The lower arm of a painting robot is driven by a reducer on one side of its hub. This part gives the hub a journal on the other side, turning with the arm in a fixed support. 300 a year.

Take the floor of the hub's outer pocket as datum and measure outward along the axis. The pocket is 185 mm wide and 16 deep, with a true bore of 150 mm, 17 deep, behind it. Six M8 threads lie on a 167 mm circle in the floor.

The support's ball bearing, 45 × 85 × 19, lies from 33 to 52 mm. A lip seal for a 55 mm shaft lies from 22 to 30. Only the reducer may hold the arm endwise.

Grease enters from the outer end and must reach a 15 mm steel tube, whose outer end lies at 14 mm. An emergency stop puts 16 kN on the bearing. The journal must be adjustable for running true when fitted.

Bending is easily carried: 16 kN at the bearing's middle, 26.5 mm from the flange, bends the 55 mm land with 424 N m, or 26 MPa. Wear decides the material. A seal lip runs on the land and the bearing's inner ring slides on the journal, so both are 42CrMo4 steel, turned from bar in one piece with the flange.

The journal is 44.98 mm, a sliding fit, so the bearing can't fight the reducer endwise. The spigot is 0.12 mm smaller than its bore. That leaves room to set the journal true with a dial gauge before the six M8 screws are tightened. Their heads are sunk 8.5 mm into the 16 mm flange.

An 8 mm hole runs in from the journal's end and meets a reamed 15 mm hole, 12 deep, into which the grease tube is pressed. A 130 mm recess in the back leaves a 14 mm web.

CAD program (CadQuery, mm):

```python
"""Shoulder pivot. The floor of the hub's pocket is at z = -179, and outward is toward -z."""

import cadquery as cq

LEAD_IN = 0.5
CLEAR = {3: 3.4, 4: 4.5, 5: 5.5, 6: 6.6, 8: 9, 10: 11, 12: 13.5, 16: 17.5}
HEAD = {3: 5.5, 4: 7, 5: 8.5, 6: 10, 8: 13, 10: 16, 12: 18, 16: 24}  # ISO 4762
SLIP, WIDE_SLIP = 0.04, 0.12  # off a pilot's diameter: under 100, and from there on

OUTPUT_Y = -115
HUB_Y1 = -195
FLANGE_D, FLANGE = 184, 16
SPIGOT_D = 150
SCREW_CIRCLE, SCREW_COUNT, SCREW = 167, 6, 8
LAND_D = 55
BEARING = (45, 85, 19)
BEARING_Y = -212
GREASE_SEAL = (15, 35, 7)
GREASE_TUBE_LENGTH = 74

start = BEARING_Y - BEARING[2]
back = HUB_Y1 + FLANGE
floor = back - 2
grease_tube_y = OUTPUT_Y - 4 - GREASE_TUBE_LENGTH


def pivot_blank():
    """Its spigot leaves room to set it true by a dial gauge; its bearing slides on the journal, so that only the reducer holds the arm endwise."""
    shoulder = BEARING_Y + 0.5
    end = back + 6
    journal_r = (BEARING[0] - SLIP / 2) / 2
    land_r = LAND_D / 2
    flange_r = FLANGE_D / 2
    spigot_r = (SPIGOT_D - WIDE_SLIP) / 2
    pocket_r = (SPIGOT_D - 20) / 2
    return (
        cq.Workplane("XZ")
        .polyline([
            (0, start),
            (journal_r - LEAD_IN, start), (journal_r, start + LEAD_IN),
            (journal_r, shoulder),
            (land_r - LEAD_IN, shoulder), (land_r, shoulder + LEAD_IN),
            (land_r, HUB_Y1),
            (flange_r - LEAD_IN, HUB_Y1), (flange_r, HUB_Y1 + LEAD_IN),
            (flange_r, back - LEAD_IN), (flange_r - LEAD_IN, back),
            (spigot_r, back),
            (spigot_r, end - LEAD_IN), (spigot_r - LEAD_IN, end),
            (pocket_r + LEAD_IN, end), (pocket_r, end - LEAD_IN),
            (pocket_r, floor),
            (0, floor),
        ])
        .close()
        .revolve(360, (0, 0, 0), (0, 1, 0))
    )


def seal_seat():
    """The reamed seat, with the drill's cone below it."""
    r = GREASE_SEAL[0] / 2
    drill_r = r - 0.1
    drill_end = grease_tube_y - 0.5
    return (
        cq.Workplane("XZ")
        .polyline([
            (0, floor), (r, floor), (r, grease_tube_y),
            (drill_r, grease_tube_y), (drill_r, drill_end),
            (0, drill_end - 0.6 * drill_r),
        ])
        .close()
        .revolve(360, (0, 0, 0), (0, 1, 0))
    )


outward_face = cq.Plane(origin=(0, 0, HUB_Y1), xDir=(1, 0, 0), normal=(0, 0, -1))
grease_hole = cq.Workplane("XY", origin=(0, 0, start)).circle(8 / 2).extrude(grease_tube_y - start)

piece = (
    pivot_blank()
    .copyWorkplane(cq.Workplane(outward_face))
    .polarArray(SCREW_CIRCLE / 2, 0, 360, SCREW_COUNT)
    .cboreHole(CLEAR[SCREW], HEAD[SCREW] + 1, SCREW + 0.5, FLANGE + 1)
)

result = piece.cut(seal_seat()).cut(grease_hole)
```
